The front side of a gel-casting tray stands on a floor 276 mm long, holds the agarose (60 °C when poured), and locates combs and two end gates. Positions run from mid-length, positive to the right as seen from the gel; heights are from the floor. Combs 3 mm thick hang by ears 12 mm high that reach the tray's outer face; the ears' undersides must rest 16 mm up. Comb rows are at 108, 49.5, 30, -9, -48 and -67.5 mm. The gates are 6 mm thick, centred at ±128.2 mm, and slide in from above. Each gate's end reaches 4.75 mm past this side's inner face, and its 4 mm sponge cord 6.3 mm past; the cord turns under the gate with an outer radius of 5.6 mm and needs 25 to 40% squeeze. The tank wall is 12.5 mm beyond the inner face, and the lid 32.8 mm up. Make 400 a year.

The gate's cord sets the guide's depth: 5 mm leaves 6.3 - 5 = 1.3 mm of squeeze, or 33%. I rout the side from 9.5 mm acrylic, so 4.5 mm remains behind the guide and the side clears the tank wall by 3 mm.

Each guide is 6.4 mm wide for the 6 mm gate. At its foot a 45° ramp, 3.4 mm each way, follows the cord's bend and squeezes it by the same 1.3 mm; a square corner would leave a leak there. Over the top 3 mm the guide flares 1.5 mm deeper, so the cord enters without being pinched.

The side is 28.5 mm high. Six comb slots, 12.5 mm deep, put their bottoms at 16 mm. They are 3.3 mm wide, which gives the blade 0.3 mm of play, and their mouths open to 4.3 mm to lead the ears in.

The model, in OpenSCAD:

```openscad
// Tray front.

$fn = 96;

SHEET = 9.5;
LEAD_IN = 0.5;                            // chamfer at the mouth of a slot or groove
GEL_L = 250;
TRAY_L = 276;
SIDE_H = 28.5;
SLOT_W = 3.3;
SLOT_DEPTH = 12.5;
FIRST_SLOT = -108;
RUN = 234;
SLOTS = [for (part = [0, 1 / 4, 1 / 3, 1 / 2, 2 / 3, 3 / 4]) FIRST_SLOT + RUN * part];   // one to four equal runs
GUIDE_W = 6.4;
GUIDE_DEPTH = 5;
GUIDE_RAMP = 3.4;                         // 45 degree foot of a guide, which the cord's bend seals on
GUIDE_FLARE = 1.5;                        // lead-in for the cord
GUIDE_FLARE_L = 3;
GUIDES = [for (side = [-1, 1]) side * (GEL_L + GUIDE_W) / 2];
hand = -1;

bottom = SHEET - GUIDE_DEPTH;
eps = 0.01;

module profile() {
    difference() {
        translate([-TRAY_L / 2, 0]) square([TRAY_L, SIDE_H]);
        for (x = SLOTS) translate([hand * x, SIDE_H]) {
            square([SLOT_W, 2 * SLOT_DEPTH], center = true);
            circle(SLOT_W / 2 + LEAD_IN, $fn = 4);
        }
    }
}

module guide() {
    rotate([90, 0, 90])
        linear_extrude(GUIDE_W, center = true)
            polygon([
                [-eps, SHEET + eps],
                [-eps, bottom + GUIDE_RAMP + eps],
                [GUIDE_RAMP, bottom],
                [SIDE_H - GUIDE_FLARE_L, bottom],
                [SIDE_H + eps, bottom - GUIDE_FLARE * (1 + eps / GUIDE_FLARE_L)],
                [SIDE_H + eps, SHEET + eps]
            ]);
}

// lead-in of a guide
module guide_mouth() {
    r = GUIDE_W / 2 + LEAD_IN;
    reach = GUIDE_DEPTH + LEAD_IN - r;
    depth = 2 * LEAD_IN;
    translate([0, SIDE_H, SHEET])
        rotate([90, 0, 0])
            hull()
                for (y = [-reach, reach])
                    translate([0, y, -eps])
                        cylinder(h = depth + eps, r1 = r + eps, r2 = r - depth);
}

difference() {
    linear_extrude(SHEET) profile();
    for (x = GUIDES) translate([x, 0, 0]) {
        guide();
        guide_mouth();
    }
}
```
